At a conveyor's tail, the roller's fixed axle must be shifted to tension and track the belt. One block at each rail end guides it.

- Rail: tube 50 high x 30 mm wide, 47 x 27 mm inside, with M6 screws through its 1.5 mm belt-side wall, 15 and 37 mm from the end.
- Axle: 20 mm diameter, at the rail's mid-height, nominally 55 mm past the rail's end. It must move at least 12 mm either way. It enters from the belt side and ends 7.3 mm short of the rail's outer face.
- An M8 screw along the rail, 18 mm in from the outer face, pulls the axle outward by a cross thread. The frame's width may shift that thread 1 mm sideways.
- Belt pull: allow 800 N a block.
- Room: the rail's height and width, and 100 mm past its end.
- Quantity: 120 a year.

The axle needs a straight guide and the screw a wall to pull against. One block milled from 6061 bar gives both: 90 x 50 x 30 mm, with a 50 mm tongue that plugs into the rail and takes two M6 screws.

The guide is a slot 20.2 mm wide, which lets the axle slide without dropping. It gives 15 mm of travel either way, more than the 12 mm asked. It is 24 mm deep from the belt side, so the axle's end clears the floor by 1.3 mm, and the 6 mm left closes the block to the outside.

The screw passes the end wall in a 10 mm hole, which lets an M8 screw follow the axle's thread 1 mm to either side. The wall is 9.9 mm thick at its thinnest. Under the hexagon head's 11.6 mm bearing face about 27 mm² bears on it, so 800 N presses with 30 MPa.

The model, in build123d:

```python
"""Take-up block. The origin is on the axle's nominal axis, 55 past the rail's end, level with the rail's outer face; x points to the rail, z to the belt side, and y runs along the rail's height."""

from build123d import *

X, Y, Z = Vector(1, 0, 0), Vector(0, 1, 0), Vector(0, 0, 1)
ON_FACE = (Align.CENTER, Align.CENTER, Align.MIN)
UNDER_FACE = (Align.CENTER, Align.CENTER, Align.MAX)
PITCH = {3: 0.5, 4: 0.7, 5: 0.8, 6: 1, 8: 1.25, 10: 1.5, 16: 2}
TAP_DRILL = {3: 2.5, 4: 3.3, 5: 4.2, 6: 5, 8: 6.8, 16: 14}
TUBE_W, TUBE_H, TUBE_WALL, TUBE_R = 50, 30, 1.5, 2
HALF_LENGTH, HALF_WIDTH = 900, 200
RAIL_FROM = -810
TAIL_X = -865
TONGUE_L, TONGUE_W, TONGUE_T, TONGUE_NOSE = 50, 46.6, 26.5, 1  # plugs into the rail
TONGUE_HOLES, TONGUE_THREAD = (15, 37), 15
TAKE_UP, TAKE_UP_SLOT, TAKE_UP_DEPTH, TAKE_UP_Y = 15, 20.2, 24, 182
TAKE_UP_HOLE = 10  # ISO 273 coarse: the two M8 screws meet the axle's threads as the frame's width came out


def at(point, up=Z, along=None):
    """The place at a point whose z is up and whose x is along."""
    along = along if along is not None else Y if abs(up.X) > 0.5 else X
    return Plane(origin=point, x_dir=along, z_dir=up).location


def drill(places, d, depth):
    """Holes into the faces at the places."""
    with Locations(*places):
        Cylinder(d / 2, depth, align=UNDER_FACE, mode=Mode.SUBTRACT)


def tap(places, m, depth):
    """Blind threads, drilled three pitches deeper."""
    drill(places, m, depth)
    drill(places, TAP_DRILL[m], depth + 3 * PITCH[m])


def tongue(block, root, way):
    """The end of a block that plugs into the rail and lies against its inner wall."""
    top = TUBE_H - TUBE_WALL
    with BuildSketch(Plane(at((root, 0, top - TONGUE_T / 2), way * X))) as section:
        RectangleRounded(TONGUE_W, TONGUE_T, TUBE_R)
    extrude(section.sketch, TONGUE_L)
    chamfer(block.edges().group_by(Axis.X)[0 if way < 0 else -1], TONGUE_NOSE)
    tap([(root + way * h, 0, top) for h in TONGUE_HOLES], 6, TONGUE_THREAD)


end, root = -HALF_LENGTH - TAIL_X, RAIL_FROM - TAIL_X
with BuildPart() as block:
    with Locations(((end + root) / 2, 0)):
        Box(root - end, TUBE_W, TUBE_H, align=ON_FACE)
    tongue(block, root, 1)
    with BuildSketch(Plane.XY.offset(TUBE_H)):
        SlotCenterToCenter(2 * TAKE_UP, TAKE_UP_SLOT)
    extrude(amount=-TAKE_UP_DEPTH, mode=Mode.SUBTRACT)
    drill([at((end, 0, HALF_WIDTH - TAKE_UP_Y), -X)], TAKE_UP_HOLE, -end - TAKE_UP)

result = block.part
```
